To keep a drone's picture level, a camera has to roll 45 degrees each way about a fore-and-aft axis. The camera body is 10 mm square, from 3.5 mm below the axis to 1.5 mm above it, and its 7 mm lens looks down to 10 mm below the axis, inside a curved window of 11.5 mm inner radius. From the camera's centre, a fixed bush for a 1.5 mm steel pin ends 7.5 mm ahead, and a servo with a 2.8 mm, 12-tooth output (7 mN m at stall) begins 8.1 mm behind, and its output stands 2.8 mm forward from there; two fixed stop pins, 1.2 mm thick, stand 5 mm from the axis, 66 degrees either side of straight down, and end 6.3 mm ahead of the centre. Design the holder that joins these, for 100 aircraft a year.

Only 15.6 mm lies between bush and servo, so the holder is a single PA12 print: an open box with a short 4.4 mm hub at each end.

- The pocket is 10.3 mm square with 0.8 mm walls. The camera drops in from above and is glued in, and its lens passes a 7.4 mm hole. The lens's rim sweeps a radius of 10.6 mm, which clears the window by 0.9 mm.
- The rear hub is broached to a light press fit on the servo's teeth, 2.75 mm deep. The front hub is drilled for the steel pin, which is bonded in. Printed holes alone would not run true enough.
- An arm 1.2 mm wide hangs from the front hub. It meets the stop pins at 52 degrees, beyond the working range. A stalled servo presses there with 7 / 4.85 = 1.4 N, which bends the arm to about 13 MPa; PA12 stands that.

CAD program (CadQuery, mm):

```python
"""Cradle. Holds the camera on the roll axis, which is its y axis.

y points forward and z up. A station is the distance aft of the origin; the camera's centre is at station 88 (y = -88).
"""

import math
import cadquery as cq

WALL = 0.8  # printed nylon shells
PLAY = 0.2  # on each side, between printed pieces that slide
FIT = 0.3  # in all, round a bought part in a printed seat
HUB_D = 4.4
SPLINE_D, SPLINE_ROOT, SPLINE_TEETH, SPLINE_PRESS = 2.8, 2.4, 12, 0.08  # the servo maker's output spline
POD_FRONT = 78
ROLL_SERVO_AT = 96.1
CAMERA = 10
CAMERA_AT = 88
CAMERA_Z = (-3.5, 1.5)
LENS_D = 7
PIVOT_D = 1.5
BUSH_LENGTH = 1.5
BUSH_SHOULDER = 1
STOP_RADIUS = 5
STOP_D = 1.2


def sin(angle):
    return math.sin(math.radians(angle))


def cos(angle):
    return math.cos(math.radians(angle))


BUSH_SEAT = (POD_FRONT + BUSH_SHOULDER, POD_FRONT + BUSH_SHOULDER + BUSH_LENGTH)
CRADLE_FRONT, CRADLE_REAR = BUSH_SEAT[1] + PLAY, ROLL_SERVO_AT - PLAY
CRADLE_SOCKET = CRADLE_REAR - CAMERA_AT - (CAMERA + FIT) / 2


def block(x, station, z):
    size = [abs(b - a) for a, b in (x, station, z)]
    return cq.Workplane(origin=(sum(x) / 2, -sum(station) / 2, sum(z) / 2)).box(*size)


def round_y(d, x, station, z):
    return cq.Workplane("XZ", origin=(x, -station[0], z)).circle(d / 2).extrude(station[1] - station[0])


def round_z(d, x, station, z):
    return cq.Workplane("XY", origin=(x, -station, z[0])).circle(d / 2).extrude(z[1] - z[0])


def lead_in(d, at, way, size=0.3):
    """A chamfer at the mouth of a hole that runs from a point along a direction."""
    return cq.Workplane(obj=cq.Solid.makeCone(d / 2 + size, d / 2, size, cq.Vector(*at), cq.Vector(*way)))


def about(middle, size):
    return (middle - size / 2, middle + size / 2)


def spline(less=0):
    """The corners of a servo output's serration; a socket is a little less."""
    step = 180 / SPLINE_TEETH
    return [((d - less) / 2 * cos(k * step), (d - less) / 2 * sin(k * step)) for k, d in enumerate((SPLINE_D, SPLINE_ROOT) * SPLINE_TEETH)]


def drive_socket(plane, depth):
    """The socket for a servo's output. It is broached to a light press fit, and goes on at the tooth nearest to neutral."""
    socket = cq.Workplane(plane).polyline(spline(SPLINE_PRESS)).close().extrude(depth)
    return socket.union(lead_in(SPLINE_D - 0.4, plane.origin.toTuple(), plane.zDir.toTuple(), 0.4))


front, rear = CRADLE_FRONT, CRADLE_REAR
pocket = CAMERA + FIT
result = (
    block(about(0, pocket + 2 * WALL), about(CAMERA_AT, pocket + 2 * WALL), (CAMERA_Z[0] - WALL, CAMERA_Z[1] + 0.7))
    .union(round_y(HUB_D, 0, (front, rear), 0))
    .union(block(about(0, STOP_D), (front, front + 1.2), (-STOP_RADIUS - 1, 0)))  # meets the stops beyond the range
    .cut(block(about(0, pocket), about(CAMERA_AT, pocket), (CAMERA_Z[0], HUB_D)))
    .cut(round_z(LENS_D + 2 * PLAY, 0, CAMERA_AT, (CAMERA_Z[0] - WALL, 0)))
    .cut(round_y(PIVOT_D, 0, (front, CAMERA_AT), 0))
    .cut(lead_in(PIVOT_D, (0, -front, 0), (0, -1, 0)))
    .cut(drive_socket(cq.Plane(origin=(0, -rear, 0), xDir=(0, 0, 1), normal=(0, 1, 0)), CRADLE_SOCKET))
)
```
